- Holds an upright guide sleeve beside the leg of a gripper's jaw carrier.
- Datum: centre line of the leg's inner face, at the plate's mid-height; X outward. The leg is a 70 mm square tube.
- Two M12 bolts pass through the leg at X 0, 137 mm above and below.
- Sleeve: 42.4 mm in diameter, 323 long, axis at X 171 and 24.2 mm in front of the leg's face.
- Four ribs, 4 mm thick, bear on the leg's side and run out along the plate's rear face, at heights ±51 and ±152 mm.
- An M18 switch sits at X 100, 15 mm below mid-height.
- Half of the pieces go on left legs and half on right.
- Load: 1,680 N on the sleeve, square to the plate and toward its rear face.
- 160 a year, indoors.

On its own, a plate thick enough for this load would be heavy: 1,680 N × 136 mm is 228 N·m at the leg's edge, or 476 MPa in 320 × 3 mm. With the ribs bearing on the leg, the plate only has to pull, so 3 mm of S235 is enough.

It is 320 mm high, so the sleeve stands 1.5 mm proud at each end. The flat part runs from 27 mm behind the leg's centre line out to the sleeve. There one bend turns up a 52 mm flange. The sleeve touches both faces, which locates it for welding.

The switch has two 18.5 mm holes, 15 mm above and below the middle. Turned upside down, the same piece then serves either side, and one hole stays empty.

Laser cutting and a single bend need no tooling of their own.

CAD program (FreeCAD, mm):

```python
"""Wing plate."""

import FreeCAD as App
import Part
from FreeCAD import Vector

CLEAR = {3: 3.4, 4: 4.5, 5: 5.5, 6: 6.6, 8: 9, 10: 11, 12: 13.5, 16: 17.5, 20: 22, 24: 26}
ARM_AT = 285
ROD_AT = 456
LEG_W = 70
WING_SPAN = (-765, -445)
WING_T = 3
WING_FLANGE = 52
WING_BOLTS = (-468, -742)
SLEEVE_D = 42.4
MID_Z = -620
SENSOR_X = 385
SENSOR_D = 18
WING_H, WING_MIDDLE = WING_SPAN[1] - WING_SPAN[0], sum(WING_SPAN) / 2
WING_BACK, WING_CORNER = -LEG_W / 2 + 8, ROD_AT - ARM_AT + SLEEVE_D / 2  # from the leg's middle
WING_HOLES = [(0, z - WING_MIDDLE, CLEAR[12]) for z in WING_BOLTS] + [(SENSOR_X - ARM_AT, s * (MID_Z - WING_MIDDLE), SENSOR_D + 0.5) for s in (1, -1)]

points = [
    (WING_BACK, 0),
    (WING_CORNER + WING_T, 0),
    (WING_CORNER + WING_T, WING_FLANGE),
    (WING_CORNER, WING_FLANGE),
    (WING_CORNER, WING_T),
    (WING_BACK, WING_T),
]
profile = Part.makePolygon([Vector(x, -WING_H / 2, z) for x, z in points + points[:1]])
wing = Part.Face(profile).extrude(Vector(0, WING_H, 0))
inner = Vector(WING_CORNER, 0, WING_T)
wing = wing.makeFillet(WING_T, [e for e in wing.Edges if (e.CenterOfMass - inner).Length < 0.1])
outer = Vector(WING_CORNER + WING_T, 0, 0)
wing = wing.makeFillet(2 * WING_T, [e for e in wing.Edges if (e.CenterOfMass - outer).Length < 0.1])
for x, y, d in WING_HOLES:
    wing = wing.cut(Part.makeCylinder(d / 2, WING_T + 2, Vector(x, y, -1)))

result = wing
Part.show(result)
```
